- One of two equal side plates, 36 mm apart, that form the base of a robot's leg. Twelve a year.
- Datum: x from the body's centre, y from its mid-height.
- Body block: M4 at (157, ±30.5), 4 mm dowels at (149.5, ±30.5).
- Hip block: M4 at x 281 and 313, y 32 and -18; dowels (306, 32) and (288, -18).
- Fixed 14 mm shaft at (245, 7).
- Flanged bearing, 21 x 5 mm, at (316, -66).
- Knee servo between the plates: axis (303, -114.3), 28 mm horn passing through one plate, M3 at x 317 and 281, y -100.3 and -128.3.
- Heads of M3 screws stand in the plate at x 281 and 317, y 21 and -7.
- Circuit board on one side: M3 at (210 ±13, ±31).
- Cables pass sideways near (198, 0).
- Room: 76 mm high, centred on y = 0, for x below 162.5.
- Load: 120 N upward at x = 771, shared by the pair.

Twelve equal plates suit laser cutting from 3 mm 5052-H32. The bearing seat, shaft hole and dowel holes are machined afterwards in one set-up, because they set the shafts' distances.

The inner end is 75.4 mm high and slips into the 76 mm gap. Farther out the plate drops to y = -135 to take the knee servo, and its nose bulges to x = 333 to keep about 6 mm of metal outside the bearing.

A 56 x 46 mm window passes the cables. At its middle the pair carries 120 N x 0.573 m = 69 N m, which gives about 20 MPa in the strips above and below, less the board's M3 holes at x = 197.

Holes of 6.5 mm give room round the M3 heads, and a 30 mm hole clears the horn. The board's threads are tapped in every plate, so one piece serves both sides and they stay empty on one.

The model, in CadQuery:

```python
"""Base plate. Here y is measured from the floor: the body's mid-height, y = 0 in the brief, is y = 491."""

import math
import cadquery as cq

LIGHT = 0.01
LEAD = 0.4  # lead-in chamfer of bores and shaft ends
PLATE_PLAY = 0.3
CLEAR = {3: 3.4, 4: 4.5, 5: 5.5}
DOWEL_D = 4
LARGE = (12, 21, 14.9)  # F6801ZZ: bore, outside, over the inner ring
LARGE_SEAT = LARGE[1] - LIGHT
SERVO_HOLES = [(x, y) for x in (14, -22) for y in (14, -14)]  # M3 in both faces
HORN_CLEAR_D = 30
BODY_R = 162.5
BODY_LOW, BODY_HIGH = 453, 529  # bottom and top of the 76 mm room in the body
BODY_MID = (BODY_LOW + BODY_HIGH) / 2
HUB_AT = (210, BODY_MID)
HUB_HOLES = [(x, y) for x in (-13, 13) for y in (-31, 31)]
YAW_X = 297
BASE_T, BASE_OUT, BASE_NOSE, BASE_LOW, BASE_HEEL, BASE_HAUNCH = 3, 325, 333, 356, 273, 34
BASE_WINDOW = (198, BODY_MID, 56, 46)  # centre, length, height
MOUNT_L = 26
BASE_LEAD_R = 5
MOUNT_X = BODY_R - MOUNT_L / 2
MOUNT_SCREW_X = 7.5
MOUNT_SCREW_Y = 30.5
YAW_BLOCK_H = 62
YAW_FLANGE_T = 12
YAW_BLOCK_Y = BODY_HIGH - YAW_BLOCK_H / 2
YAW_SCREWS = [(x, y * (YAW_BLOCK_H - YAW_FLANGE_T) / 2) for x in (-16, 16) for y in (-1, 1)]
YAW_DOWELS = [(s * 9, s * (YAW_BLOCK_H - YAW_FLANGE_T) / 2) for s in (1, -1)]
HEAD_ROOM_D = 6.5
CRANK_SPAN = 50
HIP_ARM_AT = (245, YAW_BLOCK_Y)
KNEE_ARM_AT = (316, 425)
KNEE_ARM_SLOT = -105
HIP_SERVO_AT = (HIP_ARM_AT[0] + CRANK_SPAN, HIP_ARM_AT[1])
HIP_SHAFT_D = 14


def polar(r, angle, origin=(0, 0)):
    return origin[0] + r * math.cos(math.radians(angle)), origin[1] + r * math.sin(math.radians(angle))


def heading(a, b):
    return math.degrees(math.atan2(b[1] - a[1], b[0] - a[0]))


def turned(point, angle, origin=(0, 0)):
    return polar(point[1], angle + 90, polar(point[0], angle, origin))


def rounded(*corners):
    """The outline through corners (x, y, radius), listed anticlockwise."""
    arcs = []
    for a, b, c in zip(corners[-1:] + corners, corners, corners[1:] + corners[:1]):
        before, after = heading(a, b), heading(b, c)
        turn = (after - before + 180) % 360 - 180
        half = math.radians(turn / 2)
        r = math.copysign(b[2], turn)
        trim = r * math.tan(half)
        middle = polar(r / math.cos(half) - r, before + 90 + turn / 2, b)
        arcs.append((polar(-trim, before, b), middle, polar(trim, after, b)))
    outline = cq.Workplane("XY").moveTo(*arcs[-1][2])
    for start, middle, end in arcs:
        outline = outline.lineTo(*start).threePointArc(middle, end)
    return outline.close()


def seat(body, at, d):
    """A bore through along z, with a lead-in on both sides."""
    x, y = at
    rims = cq.selectors.BoxSelector((x - 1, y - 1, -1), (x + 1, y + 1, BASE_T + 1))
    return body.pushPoints([at]).hole(d).edges(rims).chamfer(LEAD)


def servo_holes(at, angle):
    return [turned(p, angle, at) for p in SERVO_HOLES]


KNEE_SERVO_AT = polar(CRANK_SPAN, KNEE_ARM_SLOT, KNEE_ARM_AT)
MOUNT_SCREWS = [(MOUNT_SCREW_X, s * MOUNT_SCREW_Y) for s in (1, -1)]
MOUNT_DOWELS = [(0, s * MOUNT_SCREW_Y) for s in (1, -1)]  # they carry the leg's moment into the block, and set the two plates to each other
BASE_SCREWS, BASE_DOWELS = ([(MOUNT_X + x, BODY_MID + y) for x, y in points] for points in (MOUNT_SCREWS, MOUNT_DOWELS))
SERVO_PLATE_SCREWS, SERVO_PLATE_DOWELS = ([(YAW_X + x, YAW_BLOCK_Y + y) for x, y in points] for points in (YAW_SCREWS, YAW_DOWELS))
BASE_DOWEL_D = DOWEL_D + 0.1
HUB_TAPS = [turned(p, 0, HUB_AT) for p in HUB_HOLES]

inner, low, high = BODY_R - MOUNT_L, BODY_LOW + PLATE_PLAY, BODY_HIGH - PLATE_PLAY
window = (
    cq.Workplane("XY", origin=(*BASE_WINDOW[:2], 0))
    .rect(*BASE_WINDOW[2:])
    .extrude(BASE_T)
    .edges("|Z")
    .fillet(8)
)
plate = (
    rounded((inner, low, BASE_LEAD_R), (BASE_HEEL - BASE_HAUNCH, low, 15), (BASE_HEEL, low - BASE_HAUNCH, 15), (BASE_HEEL, BASE_LOW, 7),
            (BASE_OUT, BASE_LOW, 7), (BASE_NOSE, KNEE_ARM_AT[1], 40), (BASE_OUT, high, 4), (inner, high, BASE_LEAD_R))
    .extrude(BASE_T)
    .cut(window)
    .faces(">Z").workplane(origin=(0, 0, 0))
    .pushPoints(BASE_SCREWS + SERVO_PLATE_SCREWS).hole(CLEAR[4])
    .pushPoints(BASE_DOWELS + SERVO_PLATE_DOWELS).hole(BASE_DOWEL_D)
    .pushPoints(servo_holes(HIP_SERVO_AT, 180)).hole(HEAD_ROOM_D)  # round the heads of the hip servo's screws
    .pushPoints(servo_holes(KNEE_SERVO_AT, 0)).hole(CLEAR[3])
    .pushPoints(HUB_TAPS).hole(3)  # M3; they stay empty on the left side, which takes the same piece
    .pushPoints([KNEE_SERVO_AT]).hole(HORN_CLEAR_D)
)
plate = seat(plate, HIP_ARM_AT, HIP_SHAFT_D)
plate = seat(plate, KNEE_ARM_AT, LARGE_SEAT)

result = plate
```
